Design the rear cover of a walking robot's left lower leg. Behind it, two cranks and rods move the ankle. Datum: the knee axis, with x outward, y back, z up along the leg.

- Knee drum: Ø94.4 about the axis up to x = 26, turning through 165°. Outside it sits a fixed cap, Ø82.6.
- Cranks turn about (y, z) = (-11, -82) at x = 10 to 32, and about (-11, -148) at x = -10 to -32. With their rod ends they reach 51 mm, from 43° below level to 30° above, pointing backward.
- The frame offers M2.5 threads facing back: at x = 28.2, z = -50.6 on y = 12, and at x = 0, z = -182.4 on y = 14.
- A shin cover meets it at y = 0.
- At 165° of bend the lower edge of the thigh's rear cover, round with a 46 mm radius, comes to y = 43 at z = -131, in the middle of the calf.
- The leg swings fast, so weight counts.
- Indoors; 3,000 a year.

Nothing bears on this cover and it sits on a swinging leg, so I mould it in PC-ABS with a 2 mm wall and paint it.

The cranks set its depth. Their rod ends reach y = 40, so the calf is fullest there, with its outside about 47 mm behind the knee axis. It stays full down past the lower crank and draws in only near the ankle.

At full bend that depth is too much: at z = -131 a plain calf would lie at y = 46.4, 3 mm into the thigh's rear cover, and the two would meet from about 163.5°. So the calf's back has a hollow there, 5 mm deep and 41 mm wide, rounded like the thigh and running out by z = -120 and z = -168. It stays at least 1.2 mm clear of the thigh's edge. The 2 mm wall follows it in, to y = 39 in the middle, where the cranks' screw heads reach only y = 36.

Round the knee it is hollowed to 48.2 mm radius, 1 mm clear of the turning drum. Further out it closes to 41.6 mm round the fixed cap, where 0.3 mm is enough because nothing moves.

The mould opens straight back. Both screws go in along that line, through wells with 1.8 mm floors, so the cover needs no slides. The edge keeps 0.5 mm from the shin cover. One countersunk hole in the inner flank is drilled afterwards.

CAD program (FreeCAD, mm):

```python
"""Left calf cover."""

import math
import FreeCAD as App
import Part
from FreeCAD import Vector

KNEE_AT = (2, 78, -150)
SKIN = 2
DRAFT = 1.5
X, Y = Vector(1, 0, 0), Vector(0, 1, 0)


def peg(u, v, d, w0, w1, draft=DRAFT):
    """A round post along y, of diameter d at w0, that narrows toward w1 (widens, with a negative draft)."""
    length = w1 - w0
    return Part.makeCone(d / 2, d / 2 - length * math.tan(math.radians(draft)), length, Vector(u, w0, v), Y)


def turned(profile, origin, normal, across):
    """A solid of revolution from (r, z) corners, about the normal."""
    corners = [origin + across * r + normal * z for r, z in profile]
    return Part.Face(Part.makePolygon(corners + corners[:1])).revolve(origin, normal, 360)


DRILL_POINT = math.tan(math.radians(20))  # 140 degree drills


def drilled(at, normal, across, d, depth, sink):
    """depth at full diameter; sink: the countersink's diameter"""
    r = d / 2
    profile = [(0, -depth - r * DRILL_POINT), (r, -depth), (r, r - sink / 2), (sink / 2 + 1, 1), (0, 1)]
    return turned(profile, at, normal, across)


def span_at(run, s):
    """The index of the span of a rising run in which s lies."""
    return max(k for k in range(len(run) - 1) if run[k] <= s)


def spline(fine, steps):
    """A cubic spline through evenly spaced points of a fine run, with its end directions."""
    run = [0]
    for a, b in zip(fine, fine[1:]):
        run.append(run[-1] + (b - a).Length)

    def at(s):
        i = span_at(run, s)
        return fine[i] + (fine[i + 1] - fine[i]) * ((s - run[i]) / (run[i + 1] - run[i]))

    step = run[-1] / steps
    points = [at(step * k) for k in range(steps + 1)]
    first = (fine[1] - fine[0]).normalize() * step
    last = (fine[-1] - fine[-2]).normalize() * step

    # Second derivatives at the points, from the tridiagonal equations of a clamped spline
    rates = [first, *(b - a for a, b in zip(points, points[1:])), last]
    bends = [(b - a) * 6.0 for a, b in zip(rates, rates[1:])]
    diagonal = [2.0] + [4.0] * (steps - 1) + [2.0]
    for k in range(1, steps + 1):
        diagonal[k] -= 1 / diagonal[k - 1]
        bends[k] = bends[k] - bends[k - 1] * (1 / diagonal[k - 1])
    bends[steps] = bends[steps] * (1 / diagonal[steps])
    for k in reversed(range(steps)):
        bends[k] = (bends[k] - bends[k + 1]) * (1 / diagonal[k])

    inner = [p - s * (1 / 6) for p, s in zip(points[1:-1], bends[1:-1])]
    poles = [points[0], points[0] + first * (1 / 3), *inner, points[-1] - last * (1 / 3), points[-1]]
    curve = Part.BSplineCurve()
    curve.buildFromPolesMultsKnots(poles, [4] + [1] * (steps - 1) + [4], [float(k) for k in range(steps + 1)], False, 3)
    return curve.toShape()


def section(row, foot, lean, shear):
    """The half of a section that stands on the parting, leaning in by the draft."""
    u, a0, a1, b0, b1, n0, n1 = row
    a, wide, deep = (a0 + a1) / 2, (a1 - a0) / 2, b1 - foot
    quarter = []
    for k in range(201):
        t = math.pi / 2 * k / 200
        p = wide * math.cos(t) ** (2 / n1) if k < 200 else 0
        q = deep * math.sin(t) ** (2 / n1)
        quarter.append((p * (1 - min(lean * q / wide, 0.6 * q / deep)), q))
    fine = [Vector(a + p, foot + q, u + shear * q) for p, q in quarter]
    fine += [Vector(a - p, foot + q, u + shear * q) for p, q in quarter[-2::-1]]
    return Part.Wire([spline(fine, 16), Part.makeLine(fine[-1], fine[0])])


def fine_rows(rows):
    """Rows at steps of about half a millimetre, on curves that pass through the given ones and never overshoot them."""
    steps = [row_step(a, b) for a, b in zip(rows, rows[1:])]
    rates = [[(v - u) / h for u, v in zip(a, b)] for a, b, h in zip(rows, rows[1:], steps)]
    slopes = [rates[0], *([2 * p * q / (p + q) if p * q > 0 else 0 for p, q in zip(a, b)] for a, b in zip(rates, rates[1:])), rates[-1]]
    out = []
    for k, h in enumerate(steps):
        count = math.ceil(2 * h)
        for t in (i / count for i in range(count)):
            out.append([(1 + 2 * t) * (1 - t) ** 2 * a + t * (1 - t) ** 2 * h * p + t * t * (3 - 2 * t) * b + t * t * (t - 1) * h * q
                        for a, b, p, q in zip(rows[k], rows[k + 1], slopes[k], slopes[k + 1])])
    return [*out, list(rows[-1])]


def row_step(a, b):
    return math.hypot(b[0] - a[0], max(abs(v - u) for u, v in zip(a[1:5], b[1:5])))


def hollowed(rows, wall, past):
    """The rows of the room inside a wall. It runs past the open ends."""
    out = []
    for r in rows:
        near = [(s, math.sqrt(max(wall * wall - (s[0] - r[0]) ** 2, 0))) for s in rows if r[0] - wall < s[0] <= r[0] + wall]
        out.append([r[0], *(max(s[i] + w for s, w in near) if i % 2 else min(s[i] - w for s, w in near) for i in (1, 2, 3, 4)), *r[5:]])

    def onward(a, b):
        return [v + (v - u) * past / abs(a[0] - b[0]) for v, u in zip(a, b)]

    return [onward(out[0], out[6]), *out, onward(out[-1], out[-7])]


def skin(rows, wall=0, step=9, seams=0):
    """A smooth solid through rows, on one side of the parting, or the room inside its wall. seams: the draft of its open ends."""
    fine = fine_rows(sorted(rows))
    fine = hollowed(fine, wall, 1.5) if wall else fine
    run = [0]
    for a, b in zip(fine, fine[1:]):
        run.append(run[-1] + row_step(a, b))
    slope, foot = math.tan(math.radians(DRAFT)), -1.5 if wall else -0.5

    def wire(s):
        i = span_at(run, s)
        row = [a + (b - a) * (s - run[i]) / (run[i + 1] - run[i]) for a, b in zip(fine[i], fine[i + 1])]
        near = [max(0, 1 - gone / 45) for gone in (s, run[-1] - s)]
        shear = math.tan(math.radians(seams)) * (near[0] - near[1])
        return section(row, foot, slope, shear)

    count = max(round(run[-1] / step), 6)
    return Part.makeLoft([wire(run[-1] * k / count) for k in range(count + 1)], True, False, False, 8)


COVER_SCREW = 2.5
COVER_FLOOR = 1.8
SKIN_HOLE = 2.5
SEAM_DRAFT = 0.6
SHANK_ROWS = [(4, -36.5, 39.2, -52, 22, 3.2, 2.6), (-20, -37.5, 39.8, -52.6, 27, 3.3, 2.9), (-42, -39.5, 41, -53.4, 35, 3.7, 3.6), (-62, -41.5, 42, -53.8, 42.5, 3.9, 4.2), (-84, -42, 42.3, -53.6, 46.5, 3.9, 4.2),
              (-110, -41.3, 41.6, -52.6, 47, 3.9, 4.4), (-135, -40.2, 40.8, -50.8, 46.3, 3.5, 5.1), (-155, -39.2, 40.2, -49.2, 45.6, 3.3, 5.7), (-172, -37.6, 40.2, -44.6, 44.2, 3.7, 5.4), (-187.5, -34.8, 39.6, -35, 42, 3.6, 5)]
THIGH_CAP = 47.9
STRUT_TOP = -185
CALF_STUDS = [(28.2, -50.6, 12, COVER_SCREW), (0, STRUT_TOP + 2.6, 14, COVER_SCREW)]
CHEEK_RADIUS = 41.3
CALF_SEAM = 0.5

# about the thigh's axis at full bend, which leans back by that many degrees on its way down
CALF_HOLLOW_R = 48
CALF_HOLLOW_AT = Vector(-KNEE_AT[0], 89.6, -131)
CALF_HOLLOW_LEAN = 5


def calf_hollow(grow=0):
    """Room for the lower edge of the thigh's rear cover at full bend. A cone leads out of it at the top."""
    r, top = CALF_HOLLOW_R + grow, -7 - grow / 2
    down = Vector(0, math.tan(math.radians(CALF_HOLLOW_LEAN)), -1).normalize()
    return turned([(0, top - 11), (r - 9, top - 11), (r, top), (r, 60), (0, 60)], CALF_HOLLOW_AT, down, X)


# It clears the knee's drum, and closes in round the cheek.
drum, cheek = THIGH_CAP + 0.3, CHEEK_RADIUS + 0.3
knee = turned([(0, -50), (drum, -50), (drum, 27), (cheek, 30), (cheek, 50), (0, 50)], Vector(0, 0, 0), X, Y)

# studs (u, v, w, d): a sunk boss that lands at w, for a screw from outside
wells = [peg(u, v, 2 * d + 0.4, w + COVER_FLOOR, w + 95, -0.75) for u, v, w, d in CALF_STUDS]
bosses = [peg(u, v, 2 * d + 3.4, w, w + 95, -0.75) for u, v, w, d in CALF_STUDS]
pins = [peg(u, v, d + 0.5, w - 0.5, w + COVER_FLOOR + 0.5, 1) for u, v, w, d in CALF_STUDS]

top = skin(SHANK_ROWS, step=8, seams=SEAM_DRAFT)
for gone in [calf_hollow(), *wells]:
    top = top.cut(gone)

under = skin(SHANK_ROWS, SKIN, step=8, seams=SEAM_DRAFT).fuse(knee)
for gone in [calf_hollow(SKIN), *bosses]:
    under = under.cut(gone)
for pin in pins:
    under = under.fuse(pin)

past_parting = Part.makeBox(400, 200, 600, Vector(-200, CALF_SEAM - 200, -400))
skin_hole = drilled(Vector(-40.2, 20, -60), Vector(-1, 0, 0), Y, SKIN_HOLE, SKIN + 2, 4.5)

cover = top.cut(past_parting).cut(under).cut(skin_hole)

result = cover
Part.show(result)
```
